A balancing machine's base frame rests on one of these bars at each end, and the levelling feet and floor anchors go through it.

- Frame: 852 mm wide, welded from 76 mm square steel tube, underside 105 mm above the floor. Datum: its end face and the middle of its width.
- Two levelling feet with M16 studs stand 46 mm outside the end face, 394 mm to the front and 460 mm to the rear. The studs end 122 mm above the floor and are locked from above.
- Three floor anchors in the same line need 22 mm holes: 321 mm to the front, 33 and 387 mm to the rear.
- The frame's end is clad with 3 mm sheet.
- The machine weighs 2,000 kg. On an uneven floor two feet may carry all of it, 10 kN each.
- 24 a year.

The feet stand outside the frame, where a spanner reaches them, so the bar has to work as a short bracket. I cut it 152 mm wide from 25 mm plate in S235, which welds directly to the frame. Half the width, 76 mm, lies under the end tube. The other half carries the holes and leaves 30 mm from their centres to the edge.

The rear foot is the worst case, 57 mm from the frame's corner. Counting only 80 mm of the bar's width, 10,000 × 57 / (80 × 25² / 6) = 68 MPa, well below the 225 MPa at which S235 of this thickness yields.

The 25 mm thickness also gives the M16 studs a long thread in the bar itself. Above it 17 mm of stud is left for a lock nut, and the cladding is 43 mm from the stud's axis.

At 924 mm the bar runs 35 mm past each foot. All five holes are symmetrical about its middle, so the same piece, turned half round, fits the other end.

The part in OpenSCAD (millimetres):

```openscad
// Foot bar. x = 0 is the bar's middle, 33 mm to the rear of the frame's middle;
// y = 0 is the frame's end face, with the outside toward -y; z = 0 is the bar's underside.

$fn = 96;

FOOT_T = 25;
FOOT_W = 152;
FOOT_L = 924;
LEVEL_APART = 854;
ANCHOR_APART = 354;
FOOT_HOLE_Y = -46;

eps = 0.01;

module drill(d, xs) {
    for (x = xs)
        translate([x, FOOT_HOLE_Y, -eps])
            cylinder(d = d, h = FOOT_T + 2 * eps);
}

difference() {
    translate([-FOOT_L / 2, -FOOT_W / 2, 0])
        cube([FOOT_L, FOOT_W, FOOT_T]);
    drill(16, [-LEVEL_APART / 2, LEVEL_APART / 2]);
    drill(22, [-ANCHOR_APART, 0, ANCHOR_APART]);
}
```
